At the outer end of its travel, the screw of a small actuator is stopped by a urethane ring, 5.5 mm outside and 2.9 mm bore, which needs a firm backing on the screw's tail. The backing seats on a 3.1 mm shoulder and holds on the M2.5 stud behind it, 3.3 mm long; it takes about 310 N from the ring at full speed and rated thrust, and also carries a plastic guide ring of 4 mm bore and 2 mm length that must stay on when warm. All of it slides inside a turning 6.5 mm bore and may reach 4 mm behind the shoulder; 5,000 are needed a year.

The part has to be tightened on a thread inside a very small envelope, so I turn it from 5.5 mm hexagon bar in free-cutting steel. The bar's corners would measure 6.35 mm, almost the whole bore; turned down to 6 mm they leave 0.25 mm a side and still give six flats for a spanner.

The head is 1 mm thick and backs the whole face of the urethane ring. Behind it a sleeve 2.3 mm long carries the guide. The sleeve is knurled to 4.08 mm, so it bites into the 4 mm bore and holds when the plastic softens.

The M2.5 thread runs through head and sleeve, 3.3 mm in all, and uses the full stud. Spread over that length, 310 N gives 310 / (pi x 2.5 x 3.3) = 12 MPa of shear.

CAD program (FreeCAD, mm):

```python
"""Stop collar."""

import math

import FreeCAD as App
import Part
from FreeCAD import Vector

LEAD_IN = 0.3
TAIL_THREAD = 2.5
COLLAR_D, COLLAR_AF, COLLAR_H, SLEEVE_D, SLEEVE_LEN = 6, 5.5, 1, 4.08, 2.3  # the sleeve is knurled, to hold the guide when warm


def hexagon(across_flats):
    radius = across_flats / 2 / math.cos(math.radians(30))
    points = [
        Vector(radius * math.cos(math.radians(a)), radius * math.sin(math.radians(a)), 0)
        for a in range(0, 360, 60)
    ]
    return Part.Face(Part.makePolygon(points + points[:1]))


COLLAR_LEN = COLLAR_H + SLEEVE_LEN

# the seam of the round lies at a flat, where the hexagon cuts it away
collar_round = Part.makeCylinder(COLLAR_D / 2, COLLAR_H)
collar_round.rotate(Vector(0, 0, 0), Vector(0, 0, 1), 30)
collar = hexagon(COLLAR_AF).extrude(Vector(0, 0, COLLAR_H)).common(collar_round)

sleeve = Part.makeCylinder(SLEEVE_D / 2, SLEEVE_LEN - LEAD_IN, Vector(0, 0, COLLAR_H))
lead_in = Part.makeCone(SLEEVE_D / 2, SLEEVE_D / 2 - LEAD_IN, LEAD_IN, Vector(0, 0, COLLAR_LEN - LEAD_IN))
collar = collar.multiFuse([sleeve, lead_in]).removeSplitter()

hole = Part.makeCylinder(TAIL_THREAD / 2, COLLAR_LEN + 2, Vector(0, 0, -1))
result = collar.cut(hole)
Part.show(result)
```
